A 5 kg survey airplane rests nose up on a field stand made of two upright cradle plates. Two side pieces per stand hold these upright and apart. They must go on and off by hand.

Heights are from the ground; lengths are from the stand's middle.

- Cradle plates: 25 mm thick, 496 mm apart between centres. Each has three tabs on each side, at heights of 0 to 66, 142 to 222, and 296 to 370 mm, which pass through or rest on the side piece.
- The airplane leans 11.5°, so 10 N of its 49 N weight acts along its belly, toward the tail; friction on the cradles holds it.
- Space: 650 mm long; the wing passes 375 mm above the ground.
- It stands on uneven, damp ground and mustn't mark the airplane's foam.
- 4,000 a year.

A soft, closed-cell sheet can't dent the airplane, ignores damp and grips by itself, so I use 25 mm EVA, cut by laser. No fastener is needed: the slots for the 25 mm cradle plates are 24 mm wide, and the squeeze holds them.

Each end takes a cradle plate at three heights: a slot open at the ground, a closed one in the middle and a ledge at 296 mm with an upright outside it. Spread over that height, the tabs resist tipping. At rest the airplane's weight bears straight down on the stand; even if the 10 N were a level push at cradle height, it would be only about 3 N m for the two pieces.

The piece is 572 mm long and 342 mm high, below the wing. The outer 26 mm at each end closes the slots. An arch underneath leaves two feet, which stand better on uneven ground than a full edge. The top dips between the cradles, but at least 110 mm of depth remains over the arch.

CAD program (build123d, mm):

```python
"""Stand side plate, lying flat: x is the length from the stand's middle, y the height from the ground, z the thickness."""

from build123d import *

STAND_SHEET = 25
STAND_PITCH = 496
STAND_GRIP = 1
TABS = [(0, 66), (142, 222), (296, 370)]
SIDE_NOSE, SIDE_TOP = 26, 342
SIDE_ARCH = [(0, 108, 400), (170, 88, 70), (200, 0, 10)]
SIDE_WAIST = [(190, 262, 60), (100, 208, 70), (0, 262, 60)]


def rounded_outline(points):
    """An outline through points (u, v, corner radius)."""
    with BuildSketch() as outline:
        Polygon(*[p[:2] for p in points], align=None)
        for u, v, radius in points:
            if radius:
                fillet(outline.vertices().sort_by_distance((u, v, 0))[0], radius)
    return outline.sketch


def symmetric_outline(half):
    return rounded_outline(half + [(-u, v, r) for u, v, r in half[::-1] if u])


inner, outer = ((STAND_PITCH + side * (STAND_SHEET - STAND_GRIP)) / 2 for side in (-1, 1))
end, foot, (low, high), ear = outer + SIDE_NOSE, TABS[0][1], TABS[1], TABS[2][0]
post = [(inner, 0, 0), (inner, foot, 0), (outer, foot, 0), (outer, 0, 0), (end, 0, SIDE_NOSE - 2)]
post += [(end, SIDE_TOP, SIDE_NOSE - 2), (outer, SIDE_TOP, 0), (outer, ear, 0), (inner, ear, 0)]
with BuildPart() as plate:
    with BuildSketch():
        add(symmetric_outline(SIDE_ARCH + post + SIDE_WAIST))
        with Locations((0, (low + high) / 2)), GridLocations(STAND_PITCH, 0, 2, 1):
            Rectangle(STAND_SHEET - STAND_GRIP, high - low - STAND_GRIP, mode=Mode.SUBTRACT)
    extrude(amount=STAND_SHEET)

result = plate.part
```
